A home robot's upright body needs its front cover. Measure from the floor under the body's centre, with the front toward -x. The body is round, of radius 98 at 372 mm height and 154 at 680, with its crown at 809. A rear cover meets this one on the plane x = 0; the lower edge is at 225. Two M4 studs, 6 long, point forward from shoulders at x = -47, y = 0, at heights 385 and 425. A window, 86 x 22 x 1, sits at height 285, x = -95, and faces 38 degrees upward for a camera. A separate chest panel screws on from behind with two M4 at y ±54, height 478, against a flat at x = -60, and covers the opening up to a tray at 705. Above the tray an arch stays open, 262 wide and up to 794. Neck parts 55 across pass the crown, under a foot 75 across. Expect knocks and wiping; 1,000 a year.

The cover is large, curved and always in view, and it carries no structure, so it is moulded in ABS with a 3 mm wall. It parts on the side seam and leaves the mould forward.

A flat front at x = -60 gives the chest panel a plane to seat on, and below it the surface slopes out to face the camera's way. The window lies in a pocket 1 mm deep, flush with the skin, on a ledge 3 mm wide for the adhesive.

Two bosses end at x = -47 and take M4 heat-set inserts for the studs, so no screw shows from the front. Those hold only the middle. Along each side seam, four tabs 20 mm long therefore reach 3 mm behind the rear cover, so that a knock can't push its edge in past this one.

The crown's opening is 57 mm across: it clears the neck parts and stays hidden under the foot. The flat's outer edge, which runs over the arch and down each side, is rounded to 3 mm for hands and cloths. That rounding doesn't reach the rim of the arch's opening, which a hand brushes on its way to the tray and would find square, so the rim's front edge has a radius of 1 mm of its own.

The model, in CadQuery:

```python
"""Front shell."""

import math
import cadquery as cq

X = cq.Vector(1, 0, 0)
SIDES = (-1, 1)
CLEAR = {2: 2.4, 3: 3.4, 4: 4.5, 5: 5.5, 6: 6.6}  # ISO 273, medium
INSERT_L = {3: 5, 4: 6}
WALL = 3
DRAFT = 1
CORNER_R = 1.5
GATE_RELIEF, GATE_RELIEF_L, GATE_LIP = 0.8, 12, 0.5  # a pocket behind the lip of a seam takes the gate's vestige of the cover opposite
SHELL_GATE_Z = 440
PANEL_GATE = (131, 658)
VASE = ((219, 15), (216, 70), (209, 122), (197, 157), (172, 194), (145, 232), (120, 272), (105, 312), (98, 372), (105, 440), (122, 500),
        (140, 560), (151, 620), (154, 680), (146, 745), (128, 777), (101, 796), (65, 806), (20, 809))  # radius, height
FACET_X, FACET_KNEE, FACET_TOE, FACET_END, FACET_RADII, FACET_BLEND = 60, 330, (108, 269), (230, 184), (120, 30), 3
RECESS_TOP = 225
WINDOW = (86, 22)
WINDOW_Z = 285
WINDOW_T = 1
WINDOW_LEAN = math.atan2(FACET_TOE[0] - FACET_X, FACET_KNEE - FACET_TOE[1])
WINDOW_PLANE = cq.Plane(
    origin=(-FACET_X - (FACET_KNEE - WINDOW_Z) * math.tan(WINDOW_LEAN), 0, WINDOW_Z),
    xDir=(0, -1, 0),
    normal=(-math.cos(WINDOW_LEAN), 0, math.sin(WINDOW_LEAN)),
)
SHELL_SCREWS_Z = (385, 425)
CHEST_WAY = ((78, 492), (108, 550), (122, 630), (128, 690))  # half width, height
PANEL_LOW = (54, 478)
TRAY_Z = 705
TRAY_EDGE = 5
TRAY_UNDER = TRAY_Z - TRAY_EDGE
ARCH_HALF = 131
ARCH_TOP = 794
ARCH_R = 78
ARCH_BLEND = 1  # the front edge of the arch's rim, which hands brush
NECK_HOLE = 57
SPINE_X = 3
SHELL_POST_L = 50


def across(x):
    """The place of a sketch at x, with y to the right and z up."""
    return cq.Location(cq.Plane.named("YZ", (x, 0, 0)))


def peg(at, way, d, length, draft=DRAFT):
    """A round boss or core pin, d across where it starts, that widens by the draft."""
    end = d / 2 + length * math.tan(math.radians(draft))
    return cq.Solid.makeCone(d / 2, end, length, at, way)


def insert_hole(at, way, m, depth):
    """The seat of a heat-set insert, cored on to the depth."""
    seat = INSERT_L[m] + 1
    bore = peg(at + way * seat, way, m + 0.4, depth - seat, -0.6)
    return cq.Solid.makeCylinder((m + 1) / 2, seat, at, way).fuse(bore)


def meridian(rows, inset, low=0, high=1000):
    """The half section of a round body between two heights, set in from its skin."""
    skin = cq.Edge.makeSpline([cq.Vector(r, z, 0) for r, z in rows])
    steps = [k / (3 * len(rows)) for k in range(3 * len(rows) + 1)]
    points = [skin.positionAt(t) + cq.Vector(0, 0, 1).cross(skin.tangentAt(t)) * inset for t in steps]
    outline = (
        cq.Workplane("XY")
        .spline(points)
        .lineTo(0, points[-1].y)
        .lineTo(0, points[0].y)
        .close()
        .val()
    )
    band = cq.Solid.makeBox(1000, high - low, 2, cq.Vector(-500, low, -1))
    return cq.Face.makeFromWires(outline).intersect(band).Faces()[0]


def round_body(rows, inset, low=0):
    """The meridian turned about z."""
    section = meridian(rows, inset, low).moved(cq.Location(cq.Plane.named("XZ")))
    return cq.Solid.revolve(section, 360, cq.Vector(0, 0, 0), cq.Vector(0, 0, 1))


def body_half(blend, inset=0, past=0):
    """The front half of the vase from its lower edge up, flattened by its facet. It reaches 'past' beyond its open edges."""
    back = past + inset
    corners = [(back, 900), (back, 150), (-FACET_END[0], 150), (-FACET_END[0], FACET_END[1]),
               (-FACET_TOE[0], FACET_TOE[1]), (-FACET_X, FACET_KNEE), (-FACET_X, 900)]
    outline = cq.Wire.makePolygon([cq.Vector(x, -250, z) for x, z in corners], close=True)
    for z, r in zip((FACET_KNEE, FACET_TOE[1]), FACET_RADII):
        outline = outline.fillet2D(r, [v for v in outline.Vertices() if abs(v.Z - z) < 1])
    if inset:
        outline = outline.offset2D(-inset)[0]
    prism = cq.Solid.extrudeLinear(outline, [], cq.Vector(0, 500, 0))
    half = cq.Workplane(obj=prism).intersect(round_body(VASE, inset, RECESS_TOP - past))
    # the soft edge of the arch, which runs down each side of the facet, and the corner behind it
    arch = max(half.edges("%BSPLINE").vals(), key=lambda e: e.Length())
    return half.newObject([arch]).fillet(blend)


def shell_opening():
    """The way through the front shell: the arch, and below it the opening that a chest panel covers."""
    plane = cq.Workplane("YZ", origin=(-FACET_X - 5, 0, 0))
    depth = 5 + WALL + 0.5
    lean = math.tan(math.radians(DRAFT))
    half = [(ARCH_HALF - (z - TRAY_Z) * lean, z) for z in (TRAY_UNDER, ARCH_TOP)]
    arch = (
        plane.polyline(half + [(-y, z) for y, z in half[::-1]])
        .close()
        .extrude(depth)
        .edges("|X and >Z")
        .fillet(ARCH_R)
    )
    half = [*CHEST_WAY, (CHEST_WAY[-1][0], TRAY_Z)]
    chest = (
        cq.Workplane("YZ", origin=(-FACET_X - 5, 0, 0))
        .polyline(half + [(-y, z) for y, z in half[::-1]])
        .close()
        .extrude(depth)
    )
    holes = (
        cq.Workplane("YZ", origin=(-FACET_X - 5, 0, 0))
        .pushPoints([(s * PANEL_LOW[0], PANEL_LOW[1]) for s in SIDES])
        .circle(CLEAR[4] / 2)
        .extrude(depth)
    )
    return arch.union(chest).union(holes)


SEAM_TABS, SEAM_TAB_L = (260, 370, 480, 590), 20


def seam_tabs(outer, inner, length, grow):
    """Strips along the inside of the side seams, from the seam to x = length."""
    def strip(z, x, g):
        band = meridian(VASE, outer, z - g, z + SEAM_TAB_L + g).cut(meridian(VASE, inner + g))
        return band.Faces()[0].outerWire().moved(across(x))
    right = [cq.Solid.makeLoft([strip(z, 0, 0), strip(z, length, grow)], True) for z in SEAM_TABS]
    return cq.Compound.makeCompound(right + [tab.mirror("XZ") for tab in right])


def neck_hole():
    return cq.Workplane("XY", origin=(0, 0, ARCH_TOP)).circle(NECK_HOLE / 2).extrude(100)


def seam_relief():
    """The pocket in the front shell's seam that faces the rear shell's gate"""
    half = GATE_RELIEF_L / 2
    section = meridian(VASE, GATE_LIP, SHELL_GATE_Z - half, SHELL_GATE_Z + half)
    return cq.Solid.extrudeLinear(section.moved(across(0)), X * -GATE_RELIEF)


def panel_relief():
    """The pocket in a facet under the chest panel's gate; the panel's rim hides it"""
    return (
        cq.Workplane("YZ", origin=(-FACET_X, 0, 0))
        .pushPoints([PANEL_GATE])
        .slot2D(GATE_RELIEF_L, WALL, 90)
        .extrude(GATE_RELIEF, both=True)
    )


boss_x = SPINE_X - SHELL_POST_L
cavity = body_half(CORNER_R, WALL, 1).cut(seam_tabs(2, WALL + 1.4, -30, 0.5))
shell = (
    body_half(FACET_BLEND)
    .cut(cavity)
    .union(seam_tabs(WALL + 0.2, WALL + 1.3, 3, -0.1))
    .cut(shell_opening())
)

facet = shell.faces("|X").faces("<X").val()
rim = max(facet.innerWires(), key=lambda w: w.Length())
# only above the tray; the chest panel covers the rest
shell = shell.newObject([e for e in rim.Edges() if e.Center().z > TRAY_Z]).fillet(ARCH_BLEND)

shell = shell.cut(neck_hole()).cut(seam_relief()).cut(panel_relief())

for z in SHELL_SCREWS_Z:
    at = cq.Vector(boss_x, 0, z)
    shell = shell.union(peg(at, X * -1, 9, FACET_X + boss_x - 1))
    shell = shell.cut(insert_hole(at, X * -1, 4, FACET_X + boss_x - WALL))

window = cq.Workplane(WINDOW_PLANE).workplane(offset=-WINDOW_T)
seat = window.pushPoints([(0, 0.4)]).slot2D(WINDOW[0] + 2 * 0.7, WINDOW[1] + 2 * 0.7).val()
way = window.slot2D(WINDOW[0] - 2 * 3, WINDOW[1] - 2 * 3).val().translate(X * -6)
shell = shell.cut(cq.Solid.extrudeLinear(seat, [], X * -3))
shell = shell.cut(cq.Solid.extrudeLinear(way, [], X * 12))

result = shell
```
